A cold tank must not sweat. Design the insulation for its rear end, a flat steel plate 250 wide and 435 high, counting the lid's 5 mm edge on top.

Datum: the middle of the plate's lower edge, with right and up positive as seen from inside the tank. Six round bosses stand 26 mm out, with their tubes or hose fittings already on:
- 35 across at (60, 100)
- 23 across at (−15, 394), (80, 394), (−60, 23) and (−60, 368)
- 16 across at (−15, 350)

Keep the last 5 mm of each boss free, to be wrapped once the sheet is on. The insulation on the tank's long sides is 20 mm thick and ends flush with this plate. The lid's insulation lies on top and reaches 20 mm out past the plate. A tank foot and its pad, 358 mm long, run across under the plate; they reach 20 mm below it, and are cold too. Their ends, beyond the side insulation, are wrapped separately.

The tank goes down to −20 °C, in a room of 22 °C with a dew point of 9.5 °C. 40 a year.

The skin has to stay above 9.5 °C. Closed-cell foam 20 mm thick, at 0.037 W/m K and with 8 W/m² K at its surface, gives 22 − 42 × 0.125 / 0.666 = 14 °C. It also leaves 6 mm of each boss free. Bare, that steel would be as cold as the tank and would sweat. Its wrapping belongs to the tubes and hoses, so their designer is asked for 13 mm of the same foam round each boss, from this sheet to 13 mm past the end of the boss or its hose fitting, joined to the insulation of the tube or hose. That is 61, 49 and 42 across on the 35, 23 and 16 mm bosses. Round the 35 mm boss its skin is then at 13 °C. Merely run on level with the tube's insulation, the foam would be 8 mm thick there, and its skin at 8.6 °C. Only the tube at (60, 100) and the hose at (−60, 23) have insulation; the same 13 mm is asked for on the other three tubes and the other hose, as far out as they are colder than 9.5 °C. Between the 16 mm boss and the one 44 mm above it there is room for 24.5 mm of foam, and two layers take 26: they are pressed together by 1.5 mm and glued where they meet.

The sheet is 290 × 455. That is 20 mm more on each side, to cover the edges of the side insulation, and 20 mm more at the bottom, to cover the edge of the foot and pad. Their ends stick out 34 mm beyond the sheet on each side, under their own wrapping.

Each opening is 1 mm wider than its boss. The 0.5 mm gap all round would let room air in to the cold steel, so it is filled with neutral-cure silicone sealant, which stays elastic at −20 °C. It is spread on each boss just before the sheet is closed round it, and takes 4.6 ml for all six. The tubes and fittings are already in place, so a slit runs from every opening to an edge; the sheet is opened round them and glued shut. Three slits take the nearest edge, and three run sideways to one farther off. From the 16 mm boss, a slit straight up would meet another opening.

It is cut from flat sheet and glued to the plate. The model has only this sheet: the 13 mm wrapping is part of the tubes' and hoses' insulation, and the sealant takes the shape of the gap.

The part in CadQuery (millimetres):

```python
"""Rear end foam.

The origin is the middle of the sheet's outer face, 207.5 above the brief's datum; z runs toward the tank.
Places are the machine's (y, z), in which the brief's datum is (-200, 1160).
"""

import cadquery as cq

G_1_4 = 13.16
SS_1_4, SS_1_2, SS_1 = 6.35, 12.7, 25.4
TUBE = 32
HALF = TUBE / 2
SHELF_Z = 1124
BLEED, VENT, TANK_GAUGE = (-76, 1554), (-215, 1554), (-215, 1441)
LEVEL_Y = -305
LEVEL_LOW = 1183
LEVEL_HIGH = 1528
LEVEL_ASIDE = 45
TANK_Y = -200
TANK_W = 250
TANK_H = 430
TANK_END_T = 5
TANK_FOOT_T = 5
TANK_PAD_T = 15
FOAM = 20
FOAM_SLIT = 0.5
TANK_Z = SHELF_Z + HALF + TANK_PAD_T + TANK_FOOT_T
TANK_TOP = TANK_Z + TANK_H + TANK_END_T
BOSS_WALL = 5
TANK_INLET, TANK_BLEED, TANK_TAP = (-140, 1260), (-120, BLEED[1]), (TANK_GAUGE[0], 1510)  # as (y, z)
LEVEL_TAPS = [(LEVEL_Y, LEVEL_LOW), (LEVEL_Y, LEVEL_HIGH)]
LEVEL_BOSSES = [(y + LEVEL_ASIDE, z) for y, z in LEVEL_TAPS]
END_BOSSES = {SS_1: [TANK_INLET], SS_1_2: [VENT, TANK_BLEED], G_1_4: LEVEL_BOSSES, SS_1_4: [TANK_TAP]}


def collar(d):
    return round(d) + 2 * BOSS_WALL


def foam_sheet(length, width, middle, openings):
    """openings: diameter, place, and the angle of the slit by which it is opened round a tube."""
    sheet = cq.Workplane("XY").box(length, width, FOAM, centered=(True, True, False))
    for d, (u, v), slit in openings:
        x, y = u - middle[0], v - middle[1]
        hole = cq.Workplane("XY").center(x, y).circle(d / 2 + 0.5).extrude(FOAM)  # the gap round the boss is filled with sealant
        cut = (
            cq.Workplane("XY")
            .box(length, FOAM_SLIT, FOAM, centered=(False, True, False))
            .rotate((0, 0, 0), (0, 0, 1), slit)
            .translate((x, y, 0))
        )
        sheet = sheet.cut(hole).cut(cut)
    return sheet


END_FOAM_MID = (TANK_Z - FOAM + TANK_TOP) / 2

openings = [(collar(d), spot, 180 if spot in LEVEL_BOSSES else 90 if d == SS_1_2 else 0) for d, spots in END_BOSSES.items() for spot in spots]

result = foam_sheet(TANK_W + 2 * FOAM, TANK_TOP - TANK_Z + FOAM, (TANK_Y, END_FOAM_MID), openings)
```
